A servo motor's encoder room needs a lid at its rear that keeps out dust and water jets, to IP65, and that a dealer can lever off with a screwdriver after the screws are out. It closes a 68 H8 bore in a flat end face, sealed by an O-ring of 1.5 mm cord, with M3 screws at (18.5, 35), (-36, 13.3), (-18.5, -35) and (36, -13.3) mm from the axis, to the right and up as seen from the motor's drive end; the housing there is a round of 73.2 mm with four pads, 78.6 mm across the sides, and its top pad rises to 43.6 mm above the axis. The electronics end 3.6 mm inside the end face, up to 24 mm from the axis, there is 20 mm of room behind that face, and 5,000 covers are made a year.

I die-cast the cover in A380 and turn only its seat and pilot. The pilot is 67.92 h8 and 5 mm long, hollow so that it passes round the electronics. Its groove is 1.1 mm deep, which leaves the 1.5 mm cord 1.15 mm and squeezes it by 23% radially, so the seal does not depend on how hard the screws are pulled.

A 4 mm plate follows the housing's outline, except at the top, where it stops 39.3 mm above the axis and leaves 4.3 mm of the end face bare. It takes the screws outside the seal. Its middle rises into a cup 66 mm across and 11.3 mm high with a 2.5 mm wall, which is stiffer than a flat plate of that thickness. Eight ribs tie the cup to the plate's edge. With the small boss, the cover stands 12.5 mm high.

Two notches, 6 mm wide and 1.5 mm deep, are milled into the seat at the lower edge. They start 36 mm below the axis, outside the pilot's 34 mm radius, so a screwdriver never reaches the O-ring.

The part in CadQuery (millimetres):

```python
"""Rear cover: its seat is at z = 0, its pilot points to +z, toward the drive end, and y is up."""

import math
import cadquery as cq

REAR_L = 85.5
STOCK = 0.5  # on the machined faces of die castings
LEAD_IN, ROOT_R = 0.5, 0.8
CLEAR = {2.5: 2.9, 3: 3.4, 4: 4.5}
BODY_W = 80
BODY_FLAT = 52.6
EDGE_R = 1.2
PILOT_L = 5
GROOVE_DEPTH = 1.15
GROOVE_W = 2
GROOVE_AT = 1.2
LUG_T, ROUND_D, SIDE_PAD_H, PAD_BLEND, SIDE_BLEND, REAR_DRAFT = 7.5, 74.6, 34.6, 12, 4.2, 0.5
COVER_BORE = 68
PLATE_T, CUP_D, CUP_H, CUP_R, COVER_BOSS_D, COVER_H = 4, 66, 11.3, 2.5, 19.4, 12.5
PLATE_DRAFT = 2
FIELD_IN, FIELD_OUT, FIELD_ARC, FIELD_DEPTH, DIMPLE_D = 20.5, 29, 230, 0.4, 4
COVER_RIBS, COVER_RIB_T = [(0, 39), (21, 40.5), (90, 39), (121, 40.5)], 2.6  # angle, and radius of the foot
COVER_SCREWS = [(18.5, 35), (-36, 13.3), (-18.5, -35), (36, -13.3)]
COVER_WALL, COVER_PLAY = 2.5, 0.08
PRY_X, PRY_W, PRY_DEPTH, PRY_IN = 8, 6, 1.5, 36  # two notches underneath, to lever the cover off its O-ring


def tan(degrees):
    return math.tan(math.radians(degrees))


def half_section(points):
    """A closed outline through (radius, z) or (radius, z, corner radius)."""
    corners = [p[:2] for p in points]
    outline = cq.Sketch().polygon([*corners, corners[0]])
    for p in points:
        if len(p) > 2:
            outline = outline.reset().vertices(cq.selectors.NearestToPointSelector((p[0], p[1], 0))).fillet(p[2])
    return outline.reset()


def turned(points, arc=360):
    """The half section revolved about z, from +x."""
    return cq.Workplane("XZ").placeSketch(half_section(points)).revolve(arc, (0, 0, 0), (0, 1, 0))


def padded_outline(inset):
    """The rear housing's section: a round with a pad on each side."""
    width = BODY_W - 2 * inset
    return (
        cq.Sketch()
        .circle(ROUND_D / 2 - inset)
        .rect(width, SIDE_PAD_H - 2 * inset)
        .rect(BODY_FLAT - 2 * inset, width)
        .clean()
        .vertices(">>Y[-2] or <<Y[-2]")
        .fillet(PAD_BLEND + inset)
        .reset()
        .vertices(">>X[-2] or <<X[-2]")
        .fillet(SIDE_BLEND + inset)
        .reset()
        .vertices(">X or <X or >Y or <Y")
        .fillet(EDGE_R + 0.8 - inset)
        .reset()
    )


def rib(angle, out):
    foot_in = CUP_D / 2 - 2
    foot = cq.Sketch().rect(out - foot_in, COVER_RIB_T + 0.4)
    tip = cq.Sketch().rect(2, COVER_RIB_T - 0.2)
    return (
        cq.Workplane("XY")
        .placeSketch(
            foot.moved(cq.Location(((foot_in + out) / 2, 0, -PLATE_T))),
            tip.moved(cq.Location((CUP_D / 2 - 1.5, 0, 0.6 - CUP_H))),
        )
        .loft()
        .rotate((0, 0, 0), (0, 0, 1), angle)
    )


COVER_INSET = (REAR_L - LUG_T) * tan(REAR_DRAFT) + STOCK * tan(PLATE_DRAFT)

# Plate, with the pilot above it and the cup below
pilot_r = (COVER_BORE - COVER_PLAY) / 2
cover = cq.Workplane("XY").placeSketch(padded_outline(COVER_INSET)).extrude(-PLATE_T, taper=PLATE_DRAFT)
cover = cover.union(turned([
    (0, PILOT_L),
    (pilot_r - LEAD_IN, PILOT_L),
    (pilot_r, PILOT_L - LEAD_IN),
    (pilot_r, 0),
    (CUP_D / 2 + 1.5, -PLATE_T),
    (CUP_D / 2 + 0.2, -PLATE_T, ROOT_R),
    (CUP_D / 2, -CUP_H, CUP_R),
    (COVER_BOSS_D / 2 + 0.2, -CUP_H),
    (COVER_BOSS_D / 2, -COVER_H, 0.5),
    (DIMPLE_D / 2, -COVER_H),
    (0, 1 - COVER_H),
]))

for angle, out in COVER_RIBS:
    for turn in (angle, angle + 180):
        cover = cover.union(rib(turn, out))

# The sunk field for the maker's name
field = turned([
    (FIELD_IN, -CUP_H),
    (FIELD_IN + 0.1, FIELD_DEPTH - CUP_H),
    (FIELD_OUT - 0.1, FIELD_DEPTH - CUP_H),
    (FIELD_OUT, -CUP_H),
], FIELD_ARC)
cover = cover.cut(field.rotate((0, 0, 0), (0, 0, 1), 90 - FIELD_ARC / 2))

# Inside of the cup
inner = CUP_D / 2 - COVER_WALL
cover = cover.cut(turned([
    (0, PILOT_L + STOCK),
    (inner + 0.3, PILOT_L + STOCK),
    (inner - 0.3, COVER_WALL - CUP_H, 1.5),
    (0, COVER_WALL - CUP_H),
]))

# O-ring groove
groove_r = COVER_BORE / 2 - GROOVE_DEPTH
cover = cover.cut(turned([
    (groove_r, GROOVE_AT),
    (COVER_BORE / 2, GROOVE_AT),
    (COVER_BORE / 2, GROOVE_AT + GROOVE_W),
    (groove_r, GROOVE_AT + GROOVE_W),
]))

# Screw holes and pry notches
cover = cover.pushPoints(COVER_SCREWS).circle(CLEAR[3] / 2).cutThruAll()
cover = (
    cover.pushPoints([(PRY_X, -PRY_IN - PRY_W), (-PRY_X, -PRY_IN - PRY_W)])
    .slot2D(2 * PRY_W, PRY_W, 90)
    .cutBlind(-PRY_DEPTH)
)

result = cover
```
